- Job: the top of a robot's welded pedestal. It carries the robot's foot and passes its loads into the column.
- Datum: the plate's centre.
- Below: a square steel column, 456 mm outside, 6 mm wall, outside corner radius 56 mm. It is welded to the plate all round.
- Above: the robot's foot, 343 mm square, with a hollow of 289 mm square in its underside, its corners rounded to about 75 mm radius. It has four 18 mm bolt holes on a 290 mm square, and two 12 mm dowel holes at (150, 112) and (-150, -112).
- The foot must sit flat after welding.
- Loads in a hard stop: about 5,000 N m tipping and 2,450 N m about the vertical axis.
- Indoors.
- 1,500 a year.

The plate has to stay stiff under the bolts and end up flat although it is welded. I cut it from 25 mm S235, which welds readily to the column. At 540 mm square with 115 mm corners, it leaves a ledge of at least 35 mm round the column for the weld.

Welding pulls the plate, so the seat is milled afterwards, 1 mm deep. Only a frame between 280 and 346 mm square is cut, about two fifths of the full area, because the foot is hollow inside that.

Tipping over a corner is the worst case and puts 5,000 / 0.41 = 12.2 kN on one bolt. Four M16 threads run through the remaining 24 mm, 1.5 diameters. Two reamed 12 mm holes take dowels 187 mm from the centre. If friction did nothing, each would carry 2,450 / 0.187 / 2 = 6.6 kN, or 58 MPa in shear.

The part in build123d (millimetres):

```python
"""Top plate."""

import math
from collections import namedtuple
from build123d import *

DOWN = (0, 0, -1)
Holes = namedtuple("Holes", "points way d depth thread sink through reamed", defaults=(0, None, False, False))


def corners(u0, u1, v0, v1, *radius):
    return [(u0, v0, *radius), (u1, v0, *radius), (u1, v1, *radius), (u0, v1, *radius)]


def square(side, *radius, centre=(0, 0)):
    return corners(centre[0] - side / 2, centre[0] + side / 2, centre[1] - side / 2, centre[1] + side / 2, *radius)


def on_z(z, points):
    return [(x, y, z) for x, y in points]


TAP_DRILL = {3: 2.5, 4: 3.3, 5: 4.2, 6: 5.0, 8: 6.8, 10: 8.5, 12: 10.2, 16: 14.0}
TOP_W, TOP_T, TOP_R = 540, 25, 115
SEAT_T = 24  # under the foot, milled after welding
FEET = square(290)
TOP_TAPS = Holes(on_z(SEAT_T, FEET), DOWN, 16, SEAT_T, SEAT_T, through=True)
FOOT_DOWELS = [(150, 112), (-150, -112)]
TOP_PINS = Holes(on_z(SEAT_T, FOOT_DOWELS), DOWN, 12, 16, reamed=True)
FOOT_W = 343


def level(z):
    return Plane.XY.offset(z)


def at(point, way, turn=0):
    """The place whose z runs from point along way."""
    return Plane(point, (0, 1, 0) if way[0] else (1, 0, 0), way).location * Rot(0, 0, turn)


def outline(points, plane=Plane.XY):
    """A closed sketch through (u, v) corners; a third number rounds that corner."""
    flat = [p[:2] for p in points]
    if sum(a[0] * b[1] - a[1] * b[0] for a, b in zip(flat, flat[1:] + flat[:1])) < 0:
        flat.reverse()
    with BuildSketch(plane) as sketch:
        Polygon(*flat, align=None)
        for u, v, radius in (p for p in points if len(p) > 2):
            fillet(sketch.vertices().sort_by_distance((u, v, 0))[0], radius)
    return sketch.sketch


def turn(profile, place=Location(), mode=Mode.ADD):
    """Revolves an outline (radius, height) about the z of a place."""
    revolve(outline(profile, Plane(place * Plane.XZ.location)), Axis.Z.located(place), mode=mode)


def turned(profile):
    with BuildPart() as body:
        turn(profile)
    return body.part


def drill(*patterns):
    """Cuts patterns of plain, sunk, reamed or tapped holes."""
    cutters = []
    for holes in patterns:
        radius = holes.d / 2
        core = TAP_DRILL[holes.d] / 2 if 0 < holes.thread < holes.depth else radius
        profile = [(0, -1), (radius, -1)]
        if holes.sink:
            rim, floor = holes.sink[0] / 2, holes.sink[1]
            profile = [(0, -1), (rim, -1), (rim, floor), (radius, floor or rim - radius)]
        if core < radius:
            profile += [(radius, holes.thread), (core, holes.thread)]
        end = holes.depth + holes.through
        cutter = turned([*profile, (core, end), (0, end + core * math.tan(math.radians(20)) * (not holes.through))])
        cutters += [at(point, holes.way, 7) * cutter for point in holes.points]
    add(cutters, mode=Mode.SUBTRACT, clean=False)


def cut(sketch, amount, **options):
    extrude(sketch, amount, mode=Mode.SUBTRACT, **options)


def foot_seat():
    return outline(square(FOOT_W + 3, 27), level(SEAT_T)) - outline(square(280, 75), level(SEAT_T))


with BuildPart() as plate:
    extrude(outline(square(TOP_W, TOP_R)), TOP_T)
    cut(foot_seat(), TOP_T - SEAT_T)
    drill(TOP_TAPS, TOP_PINS)

result = plate.part
```
